Inside a robot's elbow, a small servo rolls the forearm by way of a spur gear with 55 teeth of module 1, 20° pressure angle and 12 mm face, 45 mm from the motor's axis. This pinion drives that gear. It sits on an 11 mm shaft with a 4 mm key and a seat 12 mm long, between a shoulder and an 18 mm washer drawn up by an M4 screw; the gear's face starts level with the shoulder. Its blind room is 40 mm across and filled with grease. Torque peaks at 1.9 N m, speed at 4,850 rpm, with frequent reversals. Production is 150 a year.

With 45 mm centres and module 1 the pair has 90 teeth, so the pinion gets 35. Its 37 mm tip circle turns with 1.5 mm to spare in the 40 mm room.

Strength hardly matters: 1.9 / 0.0175 = 109 N on a 12 mm face is about 25 MPa at the root. Speed and reversals do matter, as wear would turn into play, so the steel is 16MnCr5, case-hardened after hobbing. The bore is ground afterwards, to run true on the shaft.

A width of 12.5 mm covers the gear fully and stands half a millimetre past the seat, so that the screw pulls the washer onto the pinion. There is no hub: the gear begins right at the shoulder and leaves no length for one. The keyway is broached straight through and still leaves more than 8 mm of steel below the teeth.

The model, in CadQuery:

```python
"""J4 pinion."""

import math
import cadquery as cq

MODULE, TEETH, WIDTH = 1, 35, 12.5
SHAFT, KEY = 11, 4
BACKLASH = 0.06  # off each wheel's teeth
CHAMFER = 0.4

PITCH = MODULE * TEETH / 2
TIP = PITCH + MODULE
ROOT = PITCH - 1.25 * MODULE
KEYWAY_TOP = (SHAFT + KEY) / 2 - 0.2


def polar(r, angle):
    return r * math.cos(math.radians(angle)), r * math.sin(math.radians(angle))


def involute(r):
    base = PITCH * math.cos(math.radians(20))
    a = math.acos(min(base / r, 1))
    return math.tan(a) - a


def half(r):
    """Half the angle that a tooth takes up at radius r."""
    return math.degrees((math.pi * MODULE / 2 - BACKLASH) / (2 * PITCH) + involute(PITCH) - involute(r))


def gear_outline():
    """Involute teeth of 20 degrees, one of them on +X."""
    radii = [ROOT + (TIP - ROOT) * k / 4 for k in range(5)]
    outline = cq.Workplane("XY").moveTo(*polar(ROOT, -half(ROOT)))
    for k in range(TEETH):
        a = k * 360 / TEETH
        rising = [polar(r, a - half(r)) for r in radii]
        falling = [polar(r, a + half(r)) for r in radii[::-1]]
        if k:
            outline = outline.lineTo(*rising[0])
        outline = (
            outline.spline(rising[1:], includeCurrent=True)
            .lineTo(*falling[0])
            .spline(falling[1:], includeCurrent=True)
        )
    return outline.close()


def make_j4_pinion():
    # The blank stands 1 mm proud of the teeth, with its outer chamfers carried on to match
    bore, rim = SHAFT / 2, TIP + 1
    blank = (
        cq.Workplane("XZ")
        .polyline([
            (bore, CHAMFER),
            (bore + CHAMFER, 0),
            (TIP - CHAMFER, 0),
            (rim, CHAMFER + 1),
            (rim, WIDTH - CHAMFER - 1),
            (TIP - CHAMFER, WIDTH),
            (bore + CHAMFER, WIDTH),
            (bore, WIDTH - CHAMFER),
        ])
        .close()
        .revolve(360, (0, 0, 0), (0, 1, 0))
    )
    keyway = cq.Workplane("XY").box(KEYWAY_TOP, KEY, WIDTH, centered=(False, True, False))
    return gear_outline().extrude(WIDTH).intersect(blank).cut(keyway)


result = make_j4_pinion()
```
